The outer of two walls in a pallet shuttle's side frame holds four bearing cartridges of 71.95 mm diameter and two guide blocks for the lifting deck, 300 walls a year. From mid-length (y) and the running surface (z), the cartridges lie at y ±320, z 62.5 and y ±240, z 75, each with four M6 screws at 45° on an 86 circle, and a wheel, which carries 4.3 kN 90 outboard of this wall, presses up in its seat with 12 kN; the blocks take M8 screws at y ±84/±136, z 69/113, under 240 N·m of roll each, and cable sleeves of 15 may pass at y ±160, z 86. The wall stands on a floor at z 12.4 between panels at y ±385.2; the lowered deck has its underside at z 163.6, pin heads down to 151.6 at y ±110 and end plates at y ±380 to ±383 down to 95.5, and beyond y ±297, where a side guard ends, the wall must screen the wheels.

Each wheel overhangs, so this wall takes more than the wheel's whole load: with the inner wall 50 further in, 4.3 × 140 / 50 = 12 kN. It is also tapped. Plate of 9.53 mm in S355 answers both: 12,000 / (72 × 9.53) = 17 MPa in a seat, and more than one diameter of thread for M8. The blocks' roll puts 240 / 0.044 = 5.5 kN on a pair of screws, 2.7 kN each.

The top edge follows the deck. The ends stand up to z 156 and screen the wheels, 7.6 under the deck. Over the middle 584, where the guard already covers the side, the edge drops to 124 and clears the pin heads. Notches 9 long at both ends go down to 70, so that the deck's end plates run free with 25 below them.

The outline is laser-cut. Seats are bored, and threads cut, only after the whole chassis is welded, so that opposite seats stay in line.

The model, in build123d:

```python
"""Outer wall. Its high ends shut the wheel wells off from the cranks, and a deck's end skirts run in their notches.

Lies flat: x runs along the shuttle from mid-length (the brief's y), y up from the running surface (the brief's z), and +z outward.
"""

import math
from build123d import *

T_PANEL = 4.76
T_FLOOR = 7.94
T_SIDE = 9.53
FACE_Y = 390
INSIDE_Y = FACE_Y - T_PANEL
FLOOR_Z = 4.5
DECK_Z = FLOOR_Z + T_FLOOR
OUTER_TOP = 156
OUTER_DIP, OUTER_DIP_L = 124, 584  # behind the side guard, clear of the guide pins' heads
SKIRT_NOTCH = (9, 70)  # at each end of the outer wall: its length, and its floor, 25 under a lowered end skirt
WHEEL_D = 125
WHEEL_Y = 320
AXLE_Z = WHEEL_D / 2
CRANK_Y = 240
CRANK_Z = 75
CARTRIDGE_D = 72
FLANGE_PCD = 86
GUIDE_Y = 110
BLOCK_SCREW_Y = 26
BLOCK_SCREWS = [(s * BLOCK_SCREW_Y, z) for s in (-1, 1) for z in (34, 78)]
BLOCK_TOP = 147
RAIL_SENSOR_Y = 160
RAIL_LEAD_Z = 86
LEAD_SLEEVE_D = 15
SIDES = (-1, 1)


def circle_of(pcd, count, start=45):
    return [(pcd / 2 * math.cos(a), pcd / 2 * math.sin(a)) for a in (math.radians(start + 360 * k / count) for k in range(count))]


SHAFT_LINES = [(-WHEEL_Y, AXLE_Z), (WHEEL_Y, AXLE_Z), (-CRANK_Y, CRANK_Z), (CRANK_Y, CRANK_Z)]
LEAD_HOLES = [(e * RAIL_SENSOR_Y, RAIL_LEAD_Z) for e in SIDES]  # two, so that a piece serves either side

notch, floor = SKIRT_NOTCH
with BuildPart() as wall:
    with BuildSketch():
        with Locations((0, (DECK_Z + OUTER_TOP) / 2)):
            Rectangle(2 * INSIDE_Y, OUTER_TOP - DECK_Z)
        with Locations((0, OUTER_TOP)):
            RectangleRounded(OUTER_DIP_L, 2 * (OUTER_TOP - OUTER_DIP), 8, mode=Mode.SUBTRACT)
        with Locations(*[(e * INSIDE_Y, OUTER_TOP) for e in SIDES]):
            RectangleRounded(2 * notch, 2 * (OUTER_TOP - floor), 4, mode=Mode.SUBTRACT)
        with Locations(*LEAD_HOLES):
            Circle(LEAD_SLEEVE_D / 2, mode=Mode.SUBTRACT)
        with Locations(*SHAFT_LINES):
            Circle(CARTRIDGE_D / 2, mode=Mode.SUBTRACT)
            with Locations(*circle_of(FLANGE_PCD, 4)):
                Circle(6 / 2, mode=Mode.SUBTRACT)
        with Locations(*[(e * GUIDE_Y + y, BLOCK_TOP - z) for e in SIDES for y, z in BLOCK_SCREWS]):
            Circle(8 / 2, mode=Mode.SUBTRACT)
    extrude(amount=T_SIDE)

result = wall.part
```
